A shaking bench mixer needs a floor that carries everything and, as ballast, weighs 4 kg or more. From the crank axis (x right, y back, mm) it takes:
- feet with M6 studs at (±170, -109) and (±176, 87)
- from below, M6 screws at (±150, ±72) and M10 bolts at (±179, 0), each through a steel stand, 22 mm across, that carries the drive's chassis
- from below, M4 screws for the housing at (0 and ±180, -136) and (±130, 98), and for a power supply on a 40 x 176 grid about (-105, -29)
- from above, M3 screws for a circuit board on a 100 x 70 grid about (81, -86), and M4 screws at (-118, 86), for the mains earth's ring terminals, 9 mm across, and at (-50, -112) and (0, -112), for cable clamps
- a rear panel against its back edge at y = 104, with M3 screws at x = ±85 and ±160.

It must stay within the housing's outline, 400 wide and forward to y = -149. Spilled liquid must drain. 1,000 a year.

Ballast and floor in one piece points to steel plate. S235, 6 mm thick, 380 to 392 mm wide and 247 mm deep, weighs 96,000 mm² x 6 x 7.85 g/cm³ = 4.5 kg. The thickness also gives the foot studs six full turns of M6 thread, and leaves 1.5 mm of steel on each side of the M3 threads in the rear edge. Those are tapped 10 mm deep.

The laser cuts the outline and larger holes. Holes smaller than the 6 mm thickness are drilled in a jig, which also places the threads. Apart from the feet's studs, screws from below get clearance holes; screws from above get threads, so no nuts are needed inside.

Five 8 mm drains, one in the middle and four toward the sides, let spills out. The plate is powder coated with its threads, the earth terminals' seat at (-118, 86) and the seats of the chassis' stands masked, since earth passes there.

The model, in OpenSCAD:

```openscad
// Base plate.

$fn = 96;
eps = 0.01;

PITCH = [[3, 0.5], [4, 0.7], [5, 0.8], [6, 1], [10, 1.5]];  // ISO coarse threads
CLEAR = [[3, 3.4], [4, 4.5], [5, 5.5], [6, 6.6], [10, 11]];
FRONT_FOOT = [170, -109];
REAR_FOOT = [176, 87];
BASE_W = 380;
BASE_FRONT = -143;
BASE_R = 2;
BASE_REAR = 104;
BASE_T = 6;
BASE_WIDE = 392;  // beside the electrics the base fills the housing
BASE_STEP = -90;
DRAIN_D = 8;
DRAIN_GRID = [368, 72];
FRONT_FIXES = [for (x = [-180, 0, 180]) [x, -136]];
REAR_FIXES = [for (x = [-130, 130]) [x, 98]];
REAR_TAP = 10;
REAR_SCREWS = [-160, -85, 85, 160];
LEG_GRID = [300, 144];
POST_X = 179;
SUPPLY_AT = [-105, -29];
SUPPLY_HOLES = [40, 176];
BOARD_AT = [81, -86];
BOARD_HOLES = [70, 100];
EARTH_AT = [-118, 86];
CLAMPS = [[-50, -112], [0, -112]];

function corners(size, at = [0, 0]) =
    [for (j = [-1, 1], i = [-1, 1]) [at[0] + i * size[0] / 2, at[1] + j * size[1] / 2]];

FEET = [for (foot = [FRONT_FOOT, REAR_FOOT], side = [-1, 1]) [side * foot[0], foot[1]]];
LEGS = corners(LEG_GRID);
POSTS = [[-POST_X, 0], [POST_X, 0]];
SUPPLY_SCREWS = corners(SUPPLY_HOLES, SUPPLY_AT);
BASE_TAPPED = [
    [6, FEET],
    [4, concat([EARTH_AT], CLAMPS)],
    [3, corners([BOARD_HOLES[1], BOARD_HOLES[0]], BOARD_AT)]
];
BASE_CLEAR = [
    [10, POSTS],
    [6, LEGS],
    [4, concat(FRONT_FIXES, REAR_FIXES, SUPPLY_SCREWS)]
];

function drill_depth(size, depth) = depth + 2 * lookup(size, PITCH);

// The room of a blind tapped hole, from z = 0 down.
module blind_thread(size, depth) {
    core = (size - lookup(size, PITCH)) / 2;
    floor_depth = drill_depth(size, depth);
    rotate_extrude()
        polygon([
            [0, eps], [0, -floor_depth - 0.6 * core], [core, -floor_depth],
            [core, -depth], [size / 2, -depth], [size / 2, eps]
        ]);
}

module holes(d, places) {
    for (p = places) translate(p) circle(d = d);
}

flare = (BASE_WIDE - BASE_W) / 2;
side = [
    [BASE_W / 2, BASE_FRONT],
    [BASE_W / 2, BASE_STEP],
    [BASE_WIDE / 2, BASE_STEP + flare],
    [BASE_WIDE / 2, BASE_REAR]
];

module outline() {
    difference() {
        // round the outer corners, after the inner ones
        offset(r = BASE_R) offset(delta = -BASE_R)
            offset(r = -BASE_R) offset(delta = BASE_R)
                polygon(concat(side, [for (i = [3:-1:0]) [-side[i][0], side[i][1]]]));
        holes(DRAIN_D, concat([[0, 0]], corners(DRAIN_GRID)));
        for (row = BASE_TAPPED) holes(row[0], row[1]);
        for (row = BASE_CLEAR) holes(lookup(row[0], CLEAR), row[1]);
    }
}

module base() {
    difference() {
        linear_extrude(BASE_T) outline();
        for (x = REAR_SCREWS)
            translate([x, BASE_REAR, BASE_T / 2]) rotate([-90, 0, 0])
                blind_thread(3, REAR_TAP);
    }
}

base();
```
